Behind a drone's parachute bay the fuselage needs a cross frame that keeps its thin skin in shape and closes the bay. Here the skin's inside is about 111 mm wide and runs from 95 mm below to 25 mm above the datum, the thrust line. The bay's 6 mm floor, with its top 80 mm down, ends at this frame and needs support on the centre line. Two longerons, 12 mm wide and 6 mm high, pass through along the sides with their tops 6.8 mm down. Leads of up to 4 mm run aft, with their plugs. The parachute, 0.92 kg, lies loose on the floor and may be thrown back against the frame at 7 g. Forty frames a year; fuel vapour is about.

Throwing the parachute back gives 0.92 × 7 × 9.81 = 63 N, so the frame's real work is to hold the skin's shape. Plywood of 6 mm, cut by laser and varnished against fuel, bonds well all round and needs no tool.

The outline follows the skin's inside with 0.06 mm of play at the rear face. The hull widens forward, so at the front face the gap grows to 0.3 mm at the top, 0.4 mm at the sides and 0.6 mm at the belly, which the glue must fill. It is a closed ring, because the fuselage is closed above at this place.

A window of 84 × 44 mm with 16 mm corners lets leads and plugs through and saves some 14 g. It lies between the longerons and the floor. About 12 mm of wood stays below it, down to the floor's slot, and about 11 mm above it, up to the notches.

The slot, 20.2 × 6.4 mm, takes a tenon of the floor. The notches at the sides are open to the skin, so that the longerons can be laid in from outside before the shell is closed.

CAD program (CadQuery, mm):

```python
"""Hatch former, drawn flat: x across, y up from the thrust line, z aft from its front face. In the hull's lines y runs forward from the wing's trailing edge, and z up."""

import cadquery as cq

HULL_ROWS = [  # y, half width, bottom, top
    (-996, 2, -21, -17), (-985, 9, -27, -13), (-950, 18, -36, -7), (-875, 27, -46, 0), (-800, 33, -54, 7), (-625, 43, -73, 17), (-415, 55, -93, 25), (-235, 65, -110, 32), (-50, 74, -127, 38),
    (100, 78, -134, 46), (230, 80, -134, 61), (370, 80, -134, 65), (500, 78, -122, 66), (615, 73, -98, 64), (680, 66, -81, 60), (694, 63, -75, 57), (702, 55, -64, 50)]
SHELL_WALL = 2.25
BOND = 0.1
FIT = 0.06
SILL = 2
SEAT = SILL + 0.2
PLY = 6
THICK_PLY = 9
TENON = 20
HATCH_FORMER = -360
CHUTE_FLOOR_Z = -80
LONGERON_W = 12


def hull_row(y):
    """Half width, bottom and top at y, on curves through the rows that never overshoot them."""
    ys = [row[0] for row in HULL_ROWS]
    k = min(max(sum(v <= y for v in ys) - 1, 0), len(ys) - 2)
    h, t = ys[k + 1] - ys[k], (y - ys[k]) / (ys[k + 1] - ys[k])
    sizes = []
    for i in (1, 2, 3):
        rates = [(b[i] - a[i]) / (b[0] - a[0]) for a, b in zip(HULL_ROWS, HULL_ROWS[1:])]
        slopes = [rates[0], *(2 * p * q / (p + q) if p * q > 0 else 0 for p, q in zip(rates, rates[1:])), rates[-1]]
        sizes.append((1 + 2 * t) * (1 - t) ** 2 * HULL_ROWS[k][i] + t * t * (3 - 2 * t) * HULL_ROWS[k + 1][i] + h * t * (1 - t) * ((1 - t) * slopes[k] - t * slopes[k + 1]))
    return sizes


def hull_curves(row, inset):
    """Control points (x, z) of the round back and the square belly on the right side."""
    w, low, top = row
    mid = 0.42 * low + 0.58 * top
    side, even = w - inset, 0.55 * inset  # keeps the wall even round the corners
    back = [(0, top - inset), (0.6 * w - even, top - inset), (side, mid + 0.6 * (top - mid) - even), (side, mid)]
    return [back, [(side, mid), (side, mid + 0.85 * (low - mid) + even), (0.85 * w - even, low + inset), (0, low + inset)]]


def hull_section(row, inset=0.0):
    right = hull_curves(row, inset)
    left = [[(-x, z) for x, z in curve] for curve in right]
    curves = [*left, *(curve[::-1] for curve in right[::-1])]
    return cq.Wire.assembleEdges([cq.Edge.makeBezier([cq.Vector(x, z) for x, z in curve]) for curve in curves])


def curve_from(points, u):
    """Control points of a Bezier curve from u on."""
    points, rest = [cq.Vector(*p) for p in points], []
    while points:
        rest.append(points[-1])
        points = [a + (b - a) * u for a, b in zip(points, points[1:])]
    return rest[::-1]


def hull_width(y, z, inset=0.0):
    back, belly = hull_curves(hull_row(y), inset)
    curve, low, high = back if z > back[-1][1] else belly, 0, 1
    for _ in range(24):
        u = (low + high) / 2
        low, high = (u, high) if curve_from(curve, u)[0].y > z else (low, u)
    return curve_from(curve, low)[0].x


PLATE_UNDER = SEAT - THICK_PLY


def longeron_edge(y):
    return min(hull_width(y, z, SHELL_WALL + FIT) for z in (PLATE_UNDER, PLATE_UNDER - PLY))


def former_outline(y, thickness=PLY, play=FIT):
    """The hull's inside at y."""
    (w0, low0, top0), (w1, low1, top1) = hull_row(y), hull_row(y - thickness)
    return hull_section((min(w0, w1), max(low0, low1), min(top0, top1)), SHELL_WALL + play)


thickness = PLY
notch_x = longeron_edge(HATCH_FORMER - PLY)

face = (
    cq.Sketch()
    .face(former_outline(HATCH_FORMER))
    .push([(s * notch_x, PLATE_UNDER - PLY / 2) for s in (1, -1)])
    .rect(2 * (LONGERON_W + BOND), PLY + 0.4, mode="s")
    .push([(0, CHUTE_FLOOR_Z - PLY / 2)])
    .rect(TENON + 0.2, PLY + 0.4, mode="s")
    .reset()
    .clean()
)

window = cq.Workplane("XY", origin=(0, -46, 0)).rect(84, 44).extrude(thickness).edges("|Z").fillet(16)

result = cq.Workplane("XY").placeSketch(face).extrude(thickness).cut(window)
```
